- Carries a slide rack between baths; staff also lift it out.
- Datum: centre of the bath's inner floor.
- Rack: 104.7 mm long, 30 mm high, underside at 2.5 mm. At each end a barb 4 mm wide stands out 1 mm at the rim. Drain windows, from 4.5 mm either side of the long centre line, must stay open.
- Bath: 43.7 mm wide inside at 70 mm height, rim at 80 mm. The hanger must centre itself across it.
- Two carrying ears meet it 54.05 mm from centre, 42.7 to 54.7 mm high. Hooks lift them 76 mm from centre, at 76 mm height.
- The arm comes within 7 mm of the centre line, above 83 mm height.
- Lifted 104 mm, it passes over standing hangers.
- A caught rack stalls the lift at 40 N; all on one ear may bend the hanger.
- Water, ethanol, xylene.
- 600 a year.

A folded U of 1.5 mm stainless 316 holds the rack from below and resists the reagents. It is laser cut, and the ears are welded on.

The strip under the rack is 8 mm wide, so it lies between the drain windows. The legs widen to 16 mm, which leaves 5.8 mm of metal each side of the windows for the rack's barbs.

Shoulders 40 mm wide centre the hanger with 1.8 mm of play a side. Above them the legs narrow to 8 mm again, so the arm passes 3 mm away. These ends, 19 mm above the rim, are the finger tabs. The height of 98 mm leaves 6 mm when one hanger passes over another.

In a jam each ear normally takes 20 N, 22.7 mm out from the leg: 20 x 22.7 / 3 mm³ = 151 MPa at the narrow foot, below yield. All 40 N at one end would bend it.

The part in CadQuery (millimetres):

```python
"""Hanger. Its underside is at z = 0, which is 1 mm above the bath's inner floor."""

import cadquery as cq

T = 1.5
BATH_W = 48
SLOTS = 30
SLOT_PITCH = 3.4
TOOTH = 1.3
RACK_H = 30
RACK_WALL = 2
BARB_W = 4
RACK_L = SLOTS * SLOT_PITCH - TOOTH + 2 * RACK_WALL
EAR_W = 8
LEG_X = RACK_L / 2 + 0.2 + T
HANGER_LEG = [(EAR_W / 2, 0), (EAR_W / 2, 10), (8, 22), (8, 46), (20, 69), (20, 73), (EAR_W / 2, 76), (EAR_W / 2, 98)]  # half width, height
HEIGHT = HANGER_LEG[-1][1]
UPRIGHT = (True, True, False)

# bent sheet, open at the top
inside = (
    cq.Workplane("XY", origin=(0, 0, T))
    .box(2 * (LEG_X - T), BATH_W, HEIGHT, centered=UPRIGHT)
    .edges("|Y and <Z")
    .fillet(T)
)
sheet = (
    cq.Workplane("XY")
    .box(2 * LEG_X, BATH_W, HEIGHT, centered=UPRIGHT)
    .edges("|Y and <Z")
    .fillet(2 * T)
    .cut(inside)
)

# outline of the legs, rounded from the shoulders up
legs = (
    cq.Workplane("YZ")
    .polyline(HANGER_LEG + [(-y, z) for y, z in reversed(HANGER_LEG)])
    .close()
    .extrude(LEG_X, both=True)
    .edges("|X")
    .filter(lambda e: e.Center().z > 60)
    .fillet(2)
)

# the rack's barbs snap in here
barb_slots = (
    cq.Workplane("XY", origin=(0, 0, T + RACK_H - 4))
    .box(2 * LEG_X, BARB_W + 0.4, 4.5, centered=UPRIGHT)
)

result = sheet.intersect(legs).cut(barb_slots)
```
